- Soft gripping end of a long robot finger; it touches the objects. 500 a year.
- Datum: the finger's last hinge; x toward the tip, z toward the gripping side. The finger must reach x = 49.3 mm.
- The metal shell behind it has a flat gripping face at z = 2.9. A channel 7.4 mm wide with its floor at z = 0.9 runs in that face from x = 12 mm.
- A sunk screw head lies in the channel's floor at x = 15.1 and should be covered.
- The shell ends at x = 33 with rounded shoulders. Its section there is about 12 mm wide, from z = −5.8 to 2.8.
- A flat nib 6 mm wide, from z = −3.6 to −1, sticks out of the shell to x = 44.
- It presses with 10 N on smooth or rough things, in dry rooms, and must not peel off.

Grip and a lasting bond are the two needs. The pad is compression moulded in NBR and bonded to the shell.

It wraps the whole fingertip ahead of the shell's shoulders, and a tongue runs back along the channel to x = 12. The tongue adds bond area on the side that is pressed and covers the screw head. To reach the screw, the pad has to be peeled off.

A socket fits over the flat nib. The nib carries side loads, so the rubber does not have to stand out 16 mm by itself. Ahead of the nib 5.3 mm of rubber remains to give way at the very tip.

The outside carries on from the shell's section, swells slightly to 12.8 mm wide, and closes in a round end. Three closed grooves, one inside the other and 0.4 mm wide, mark the gripping face, with one short line across the tongue. They are about 0.3 mm deep, so the rubber pulls out of the mould easily.

The part in FreeCAD (millimetres):

```python
"""Long pad."""

import math
import FreeCAD as App
import Part
from FreeCAD import Vector

SEAT_X = 12
SEAT_Z = 0.9
SEAT_W = 7.4
PAD_NOSE = 16.3
PAD_GROOVE = 0.4
SHOULDER_L, SHOULDER_R, SHOULDER_Z = 7.5, 1.8, -4.3
BONE_L, BONE_W, BONE_Z = 11, 6, (-3.6, -1)
MEDIUM, LONG = 44.8, 49.3  # last hinge to fingertip, for two sizes of pad


def outline(corners):
    """A polygon; a third number rounds that corner."""
    spots = [Vector(c[0], c[1], 0) for c in corners]
    ends, arcs = [], []
    for k, c in enumerate(corners):
        spot = spots[k]
        if len(c) > 2:
            back = (spots[k - 1] - spot).normalize()
            ahead = (spots[(k + 1) % len(spots)] - spot).normalize()
            half = back.getAngle(ahead) / 2
            reach = c[2] / math.tan(half)
            middle = spot + (back + ahead).normalize() * (c[2] / math.sin(half) - c[2])
            start, end = spot + back * reach, spot + ahead * reach
            arcs.append(Part.Arc(start, middle, end).toShape())
            ends.append((start, end))
        else:
            arcs.append(None)
            ends.append((spot, spot))
    edges = []
    for k, arc in enumerate(arcs):
        if arc:
            edges.append(arc)
        edges.append(Part.LineSegment(ends[k][1], ends[(k + 1) % len(ends)][0]).toShape())
    return Part.Face(Part.Wire(edges))


def both_sides(corners):
    return [*[(c[0], -c[1], *c[2:]) for c in corners], *corners[::-1]]


def panel(xs, ys, radius):
    return outline([(xs[0], ys[0], radius), (xs[1], ys[0], radius), (xs[1], ys[1], radius), (xs[0], ys[1], radius)])


def raise_z(face, z0, z1):
    return face.translated(Vector(0, 0, z0)).extrude(Vector(0, 0, z1 - z0))


def across_y(face, width):
    return raise_z(face, -width / 2, width / 2).rotated(Vector(0, 0, 0), Vector(1, 0, 0), 90)


def spline(points, start, end):
    """A cubic spline through points at the parameters 0, 1, 2..., with these derivatives at its ends."""
    last = len(points) - 1
    steps = [(points[0] + start * (1 / 3), 0.0)]
    for k in range(1, last):
        a = 1 / 4 if k == 1 else 1 / 6
        c = 1 / 4 if k == last - 1 else 1 / 6
        d, e = steps[-1]
        pivot = 1 - a - c - a * e
        steps.append(((points[k] - d * a) * (1 / pivot), c / pivot))
    poles = [points[-1], points[-1] - end * (1 / 3)]
    for d, e in reversed(steps):
        poles.append(d - poles[-1] * e)
    poles.append(points[0])
    curve = Part.BSplineCurve()
    curve.buildFromPolesMultsKnots(poles[::-1], [4] + [1] * (last - 1) + [4], [float(k) for k in range(last + 1)], False, 3)
    return curve.toShape()


def section(x, half, back, face, n):
    """The outline across x. n: 2 an ellipse, 5 nearly square."""
    edges = []
    for high in (face, back):
        fine = []
        for k in range(401):
            t = k * math.pi / 400
            rise = abs(math.sin(t)) ** (2 / n) if 0 < k < 400 else 0
            fine.append(Vector(x, half * math.copysign(abs(math.cos(t)) ** (2 / n), math.cos(t)), high * rise))
        run = [0.0]
        for a, b in zip(fine, fine[1:]):
            run.append(run[-1] + (b - a).Length)
        points, i = [fine[0]], 0
        for k in range(1, 12):
            s = run[-1] * k / 12
            while run[i + 1] <= s:
                i += 1
            points.append(fine[i] + (fine[i + 1] - fine[i]) * ((s - run[i]) / (run[i + 1] - run[i])))
        points.append(fine[-1])
        way = Vector(0, 0, math.copysign(run[-1] / 12, high))
        edges.append(spline(points, way, way * -1))
    return Part.Wire(edges)


def even(rows, count=20):
    """Rows at even steps, on curves that pass through the given ones and never overshoot them."""
    steps = [math.hypot(b[0] - a[0], max(abs(v - u) for u, v in zip(a[1:4], b[1:4]))) for a, b in zip(rows, rows[1:])]
    rates = [[(v - u) / h for u, v in zip(a, b)] for a, b, h in zip(rows, rows[1:], steps)]
    slopes = [rates[0], *([2 * p * q / (p + q) if p * q > 0 else 0 for p, q in zip(a, b)] for a, b in zip(rates, rates[1:])), rates[-1]]
    out = []
    for i in range(count):
        s, k = i * sum(steps) / (count - 1), 0
        while k < len(steps) - 1 and s > steps[k]:
            s, k = s - steps[k], k + 1
        t, h = s / steps[k], steps[k]
        out.append([(1 + 2 * t) * (1 - t) ** 2 * a + t * (1 - t) ** 2 * h * p + t * t * (3 - 2 * t) * b + t * t * (t - 1) * h * q
                    for a, b, p, q in zip(rows[k], rows[k + 1], slopes[k], slopes[k + 1])])
    return out


def body(rows):
    """A smooth solid along x through rows (x, half, back, face, n)."""
    return Part.makeLoft([section(*r) for r in even(rows)], True, False, False, 8)


def shoulder(length):
    """Where the shell ends."""
    return max(length - PAD_NOSE, SEAT_X + SHOULDER_L)


def pad_seat(length):
    """The room that the pad takes of a fingertip: a tongue on the face, which spreads round the shell's shoulders to the whole section."""
    end, half = shoulder(length), SEAT_W / 2
    plan = [(SEAT_X, half, 1.6), (end - 4.4, half, 7), (end - 0.3, half + 1.6, 2.2), (end + 0.6, 7.5), (length + 2, 7.5)]
    side = [(0, SEAT_Z), (end, SEAT_Z, SHOULDER_R), (end, SHOULDER_Z, 4), (end - 2.5, -10), (length + 2, -10), (length + 2, 10), (0, 10)]
    return across_y(outline(side), 20).common(raise_z(outline(both_sides(plan)), -10, 10))


def bone(length):
    root, tip = shoulder(length) - 1, length - PAD_NOSE + BONE_L
    return raise_z(outline(both_sides([(root, BONE_W / 2), (tip, BONE_W / 2, 2.5)])), *BONE_Z)


def pad_contours(length):
    """The three grooves of a pad, from the outer to the inner, with x from the fingertip."""
    neck = (length - MEDIUM) * 0.7
    return [outline(both_sides([(-27.5 - neck, 2.8, 1), (-22, 2.8, 6), (-15, 4.9, 8), (-2.2, 4.3, 4)])),
            outline(both_sides([(-22 - neck, 1.7, 0.8), (-20.5, 1.7, 2), (-14.5, 3.6, 6), (-3.8, 2.8, 2.7)])),
            panel((-17.3, -5.3), (-1.2, 1.2), 1.1)]


def pad_blank(length):
    rows = [(-40, 6.2, -6, 3.2, 3.2), (-27, 6.1, -6, 3.2, 3.2), (-17, 6.3, -5.8, 3.8, 2.9), (-9, 6.4, -5.4, 4.1, 2.7), (-5, 5.9, -4.8, 3.8, 2.5), (-2.2, 4.5, -3.5, 2.9, 2.3), (-0.6, 2.5, -1.9, 1.6, 2.1), (0, 0.7, -0.5, 0.5, 2)]
    skin = body([(length + x, half, back, face, n) for x, half, back, face, n in rows])
    tread = []
    for contour in pad_contours(length):
        outer, inner = [contour.makeOffset2D(side * PAD_GROOVE / 2).translated(Vector(length, 0, 0)) for side in (1, -1)]
        tread.append(raise_z(outer, SEAT_Z, 6).cut(raise_z(inner, SEAT_Z, 6)))
    # a line across the tongue
    tread.append(raise_z(panel((SEAT_X + 4.6, SEAT_X + 4.6 + PAD_GROOVE), (-2.8, 2.8), 0.15), SEAT_Z, 6))
    floor = skin.translated(Vector(0, 0, -0.3))
    blank = skin.common(pad_seat(length))
    for groove in tread:
        blank = blank.cut(groove.cut(floor))
    return blank


length = LONG

pad = pad_blank(length).cut(bone(length))

result = pad.removeSplitter()
Part.show(result)
```
